An arm reaches out over tall roll cages and presses a pad onto them. This part is its upper skin. Datum: x outward from the face of the root plate, y from the centre line, heights from the arm's top.

- Root plate: steel, 456 wide; this part is welded to it.
- Two long ribs are welded underneath, their inner faces at y = ±147.
- This part ends at x = 945, where a 3 mm end plate is welded on. A housing 100 long, with a stop button and a lamp, sits on top there, and its leads must drop through into the arm.
- Pad: hangs on four shoulder screws with 18 mm heads at x = 193 and 753, y = ±110. They are put in from above.
- The pad's plate, 456 wide, comes up until it bottoms against the arm's lower edges, 60 below the top.
- Load: up to 2 kN upward, centred at x = 453.
- Damp. 45 a year.

The skin has to be stiff as a beam and also give the pad's plate something to land on. A channel does both: a top 456 wide with two flanges folded down 60, whose edges lie exactly where the plate bottoms.

I check it without help from the ribs. 2 kN at 453 is 0.9 kNm at the root. In 3 mm sheet this channel has about 6,500 mm³ at its lower edges, so 139 MPa, inside what mild steel takes. The ribs then add their share.

At the outer end I cut an opening 88 deep and 278 wide, open to the edge, for the leads from the housing above. It stays 8 inside each rib, so the welds there have metal to sit on. Four 22 mm holes let the 18 mm screw heads through.

Two bends and a laser-cut blank are all it needs, and mild steel welds to root and ribs. Paint after welding keeps the damp off it.

The model, in CadQuery:

```python
"""Arm tray. Outward is -x here: the root plate's face lies at x = -27.05, and the arm's top at z = 1557."""

import cadquery as cq

T3 = 3.04
T19 = 19.05

ARM_HALF = 228
ARM_TOP = 1557
ARM_DEPTH = 60
ARM_TIP = -975
HOUSING_X = -872
EAR_X = 18
RAIL_H = 28
RAIL_SEAT = 2
ARM_ROOT_FRONT = EAR_X - RAIL_H + RAIL_SEAT
ARM_ROOT_X = ARM_ROOT_FRONT - T19
RIB_Y = 147
BRIDGE_X = (-780, -220)
PIN_Y = 110

ARM_Z = ARM_TOP - ARM_DEPTH
PINS = [(x, y) for x in BRIDGE_X for y in (-PIN_Y, PIN_Y)]


def make_arm_tray():
    tip = ARM_TIP + T3
    length = ARM_ROOT_X - tip
    inside = (
        cq.Workplane("XY", origin=(tip, 0, ARM_Z))
        .box(length, 2 * (ARM_HALF - T3), ARM_DEPTH - T3, centered=(False, True, False))
        .edges("|X and >Z")
        .fillet(T3)
    )
    tray = (
        cq.Workplane("XY", origin=(tip, 0, ARM_Z))
        .box(length, 2 * ARM_HALF, ARM_DEPTH, centered=(False, True, False))
        .edges("|X and >Z")
        .fillet(2 * T3)
        .cut(inside)
    )

    # opens into the tip housing
    opening = (
        cq.Workplane("XY", origin=(tip - 20, 0, ARM_TOP - T3))
        .box(HOUSING_X - 12 - (tip - 20), 2 * (RIB_Y - 8), T3, centered=(False, True, False))
        .edges("|Z")
        .fillet(8)
    )

    # the pad's pins go in here
    pins = cq.Workplane("XY", origin=(0, 0, ARM_TOP)).pushPoints(PINS).circle(22 / 2).extrude(-T3)

    return tray.cut(opening).cut(pins)


result = make_arm_tray()
```
